This panel closes the back of a welded plastic cabinet for acid pipework and carries two service doors. Heights are above the ground; x is from the middle, seen from inside.
- Cover x ±525 from height 685 to 1865. Side walls and roof, 10 thick with their outer faces on these limits, reach 2 mm further back than the floor.
- Doors: 366 x 1016 x 10, corner radius 13, centred at x ±205, height 1310. They lie flush with 2 mm gaps and weigh 3.4 kg each.
- A stop frame, tight against the panel behind each opening, overlaps it by 10 mm and reaches 10 mm into the opening all round.
- Hinges: M4 screws at x ±401.5, 12.5 above and below heights 890, 1310 and 1730.
- Pipe sleeve, 63 diameter, at x 450, height 1500. Port necks, 35 diameter, at x 450, heights 940 and 1700.
- Acid fumes; spilt acid may stand to height 802.
- 60 a year.

Spilt acid stands against the lower edge, so the panel must weld tight to its neighbours and resist acid. I rout it from 10 mm polypropylene sheet, the same thickness as the doors, which then lie flush.

Rebates 2 mm deep and 10.3 wide along both sides and the top take the walls' and roof's rear edges. They locate the panel for welding with 0.3 mm of play.

The door openings are 370 x 1020 with 15 mm corners, which gives the 2 mm gap. A 40 mm post remains between them: each stop frame takes 10 mm of it, and 20 stay free. The openings start at height 800, so a solid strip 115 high is left below them, and the stop frames raise the sill to 810, above the acid.

Twelve holes are tapped M4 right through, because a 10 mm sheet needs its whole thickness for thread. The sleeve and neck holes are 63.2 and 35.2, a sliding fit before welding.

The part in FreeCAD (millimetres):

```python
"""Back panel."""

import FreeCAD as App
import Part
from FreeCAD import Vector

WIDTH, TOP = 1050, 1865
SHEET = 10  # PP panels and doors
STAND_H = 685
INNER_W = WIDTH - 2 * SHEET
DADO, DADO_PLAY = 2, 0.6  # depth and side play of the grooves and rebates that locate the sheets for welding
SHELL_H = TOP - STAND_H
GAP = 2
REAR_AT, REAR_W, REAR_H, REAR_R = (205, 1310), 370, 1020, 15
REAR_HINGES = (-420, 0, 420)
HINGE_PITCH = 25
OUTLET_AT = (450, 1500)
CONDUIT_D = 63
WALL_PORT_NECK = 35
PLAY = 0.2
VENT_PORT_AT = (OUTLET_AT[0], 1700)
RELIEF_PORT_AT = (OUTLET_AT[0], 940)


def rod(d, start, end, at):
    """Round bosses or holes between two heights over a plane."""
    return [Part.makeCylinder(d / 2, end - start, Vector(x, y, start)) for x, y in at]


def slab(w, h, start, end, at, r):
    """Rectangular pads or pockets with corner radius r."""
    box = Part.makeBox(w, h, end - start, Vector(at[0] - w / 2, at[1] - h / 2, start))
    return box.makeFillet(r, [e for e in box.Edges if e.BoundBox.ZLength > (end - start) / 2])


# the sheet, with rebates for the sides and the roof
raised_w = INNER_W - DADO_PLAY
raised_h = SHELL_H - SHEET - DADO_PLAY / 2
panel = Part.makeBox(WIDTH, SHELL_H, SHEET - DADO, Vector(-WIDTH / 2, STAND_H, -SHEET))
panel = panel.fuse(Part.makeBox(raised_w, raised_h, SHEET, Vector(-raised_w / 2, STAND_H, -SHEET)))
panel = panel.removeSplitter()

# service doors and outlets
cuts = []
for side in (-1, 1):
    cuts.append(slab(REAR_W, REAR_H, -SHEET, 0, (side * REAR_AT[0], REAR_AT[1]), REAR_R))
    hinge_x = side * (REAR_AT[0] + (REAR_W - GAP) / 2 + HINGE_PITCH / 2)
    hinge_holes = [(hinge_x, REAR_AT[1] + up + s * HINGE_PITCH / 2) for up in REAR_HINGES for s in (-1, 1)]
    cuts += rod(4, -SHEET, 0, hinge_holes)
cuts += rod(CONDUIT_D + PLAY, -SHEET, 0, [OUTLET_AT])
cuts += rod(WALL_PORT_NECK + PLAY, -SHEET, 0, [VENT_PORT_AT, RELIEF_PORT_AT])

result = panel.cut(cuts)
Part.show(result)
```
